- Side wall of the removable cover over a conveyor's chain drive. A flat face of the same outline is welded on its outer edge.
- Datum: the small sprocket's axis and the plane of the conveyor's frame edge.
- The large sprocket is 443 mm away. With the chain on, the sprockets measure 41 and 76 mm in radius. The small one can shift 12.5 mm.
- The chain's middle is 39.4 mm out; the shaft ends are 69 mm out.
- A fixed back plate has four tabs that lie inside this wall, with M10 nuts 16.5 mm out. They sit 42 and 375 mm along both straights.
- The chain is oiled monthly with the cover on.
- The cover must hang from one point while it is coated.
- 300 a year.

A chain round two unequal sprockets suggests the shape: a closed band with two straights and two arcs. It is a strip of 1.52 mm S235, laser-cut flat with all its holes and then rolled, which needs no forming tool.

The arcs have outside radii of 73 and 87 mm. At the large end that leaves nearly 10 mm round the chain; at the small end there is 30 mm, of which the sprocket's shift uses 12.5.

The wall starts 0.5 mm off the frame's edge, so the cover doesn't grind on it, and reaches 94 mm out. The shafts end 25 mm short of that.

Four 11 mm holes meet the nuts in the tabs. At 16.5 mm out the screws lie behind the chain, so their tips can't touch it.

Two 6 mm holes complete the band. One is in the upper straight, right over the chain's middle, for oil. The other is near the outer edge at the large end, to hang the cover for coating.

The part in build123d (millimetres):

```python
"""Guard rim."""

import math
from build123d import *

GA16 = 1.52
GA12 = 2.66
SIDES = NEAR, FAR = -1, 1
BOLT_HOLE = 11
HALF = 241.3  # 19 in between frames
FLANGE = 41.3
OUTSIDE = HALF + FLANGE
TOP = 798
ROLLER_D = 48.3
ROLLER_Z = TOP - 18
BELT_Z = ROLLER_Z + ROLLER_D / 2  # underside of the top run
DRIVE_D = 139.7
DRIVE_Z = BELT_Z - DRIVE_D / 2
CHAIN_PITCH = 15.875
CHAIN_LINKS = 76
SMALL_TEETH = 13
LARGE_TEETH = 27
CHAIN_Y = -322
SMALL_R, LARGE_R = (CHAIN_PITCH / 2 / math.sin(math.pi / n) for n in (SMALL_TEETH, LARGE_TEETH))
CHAIN_SPREAD = 0  # half the angle between the runs, in radians; it settles with the centre distance
for _ in range(8):
    CHAIN_RUN = (CHAIN_LINKS - (SMALL_TEETH + LARGE_TEETH) / 2 - (LARGE_TEETH - SMALL_TEETH) * CHAIN_SPREAD / math.pi) / 2
    CHAIN_SPREAD = math.atan2(LARGE_R - SMALL_R, CHAIN_RUN * CHAIN_PITCH)
CENTRES = math.hypot(CHAIN_RUN * CHAIN_PITCH, LARGE_R - SMALL_R)
MOTOR_Z = 357
WORM_CENTRES = 66.7
OUTPUT_Z = MOTOR_Z + WORM_CENTRES
CHAIN_ANGLE = math.degrees(math.asin((DRIVE_Z - OUTPUT_Z) / CENTRES))
GUARD_LARGE, GUARD_SMALL, GUARD_DEPTH, GUARD_GAP = 87, 73, 94, 0.5
GUARD_TAPER = math.degrees(math.asin((GUARD_LARGE - GUARD_SMALL) / CENTRES))
GUARD_SCREWS, GUARD_SCREW_OUT = (42, 375), 16.5
RIM_HOLE, HANGING_ANGLE, HANGING_OUT = 6, 42, 82  # the cover hangs by this hole to be coated
OIL_HOLE_AT, OIL_HOLE_OUT = 250, -CHAIN_Y - OUTSIDE  # a second one, in the upper straight, lies over the chain


def at(origin, z_dir, x_dir=None):
    return Plane(origin, x_dir or ((0, 1, 0) if z_dir[0] else (1, 0, 0)), z_dir).location


def wrapped(wheels, grow=0):
    """The face inside a band that runs clockwise round wheels (x, y, r); r is negative for a wheel outside the band."""
    wheels = [(Vector(x, y), r + grow) for x, y, r in wheels]
    normals = []
    for (a, ra), (b, rb) in zip(wheels, wheels[1:] + wheels[:1]):
        heading = math.atan2(b.Y - a.Y, b.X - a.X) + math.asin((rb - ra) / (b - a).length)
        normals.append(Vector(-math.sin(heading), math.cos(heading)))
    with BuildSketch() as face:
        with BuildLine():
            for k, (centre, r) in enumerate(wheels):
                before, after, (following, next_r) = normals[k - 1], normals[k], wheels[(k + 1) % len(wheels)]
                TangentArc(centre + before * r, centre + after * r, tangent=(before.Y, -before.X))
                Line(centre + after * r, following + after * next_r)
        make_face()
    return face.sketch


def guard_outline(grow=0):
    return wrapped([(0, 0, GUARD_SMALL), (CENTRES, 0, GUARD_LARGE)], grow)


def guard_stations():
    """Where the cover's screws meet the inside of its rim, on z = 0; y points outward."""
    return [Rot(0, 0, s * GUARD_TAPER) * Pos(x, s * (GUARD_SMALL - GA16)) * Rot(0, 0, 90 - s * 90) for s in SIDES for x in GUARD_SCREWS]


def guard_screw_places():
    return [station * at((0, GA16, GUARD_SCREW_OUT), (0, 1, 0)) for station in guard_stations()]


with BuildPart() as rim:
    with BuildSketch(Plane.XY.offset(GUARD_GAP)):
        add(guard_outline())
        add(guard_outline(-GA16), mode=Mode.SUBTRACT)
    extrude(amount=GUARD_DEPTH - GUARD_GAP, dir=(0, 0, 1))
    with Locations(*guard_screw_places()):
        Cylinder(BOLT_HOLE / 2, 4 * GA12, mode=Mode.SUBTRACT)
    with Locations(Pos(CENTRES, 0, HANGING_OUT) * Rot(0, 0, HANGING_ANGLE - CHAIN_ANGLE) * at((GUARD_LARGE, 0, 0), (1, 0, 0)),
                   Rot(0, 0, GUARD_TAPER) * at((OIL_HOLE_AT, GUARD_SMALL, OIL_HOLE_OUT), (0, 1, 0))):
        Cylinder(RIM_HOLE / 2, 4 * GA16, mode=Mode.SUBTRACT)

result = rim.part
```
